Inside each folding arm of a drone runs a sleeved cable loom, 17 mm in diameter. Near the motor end it must be held in the middle of the tube, because a coil further in pulls on it each time the arm is folded, and the leads beyond go straight into potted controllers.

- Tube: carbon fibre, 54 mm bore, smooth.
- The holder sits about 22 mm inside the tube's open end and is pushed in from there.
- A separate 3 mm sensor lead passes the same place and must be held too.
- The loom already has its plug on, so it can't be threaded through a closed hole.
- Vibration from two motors, rain, -20 to 50 °C.
- No sharp edge may touch the sleeve.
- 400 a year.

A soft plug that fills the bore can grip tube and cables together, with no screw through the carbon. EPDM stands weather and cold, and doesn't chafe the sleeve.

The disc is 54.5 mm across, 0.5 over the bore, so pushing it in squeezes it onto the loom in its 17 mm hole. A slit from the rim to the hole lets it open round a loom that already has its plug on. I make the slit 3 mm wide, because then the sensor lead lies in it and is gripped as the disc closes. Being 12 mm thick, it doesn't tip over when the coil pulls.

The shape is the same all through, so it is cut by water jet from 12 mm sheet; a laser would char rubber this thick and leave soot in the hole. At 400 a year that saves a rubber mould.

The part in CadQuery (millimetres):

```python
"""Loom bung. Grips the loom in the arm tube's end. It opens at its slit, where the lock sensor's lead lies."""

import cadquery as cq

TUBE_BORE = 54
BUNG_T = 12
BUNG_GRIP = 0.5
LOOM_D = 17
SENSOR_LEAD_D = 3

bung = (
    cq.Workplane("XY")
    .circle((TUBE_BORE + BUNG_GRIP) / 2)
    .circle(LOOM_D / 2)
    .extrude(BUNG_T)
    .center(-TUBE_BORE / 2, 0)
    .rect(TUBE_BORE, SENSOR_LEAD_D)
    .cutThruAll()
)

result = bung
```
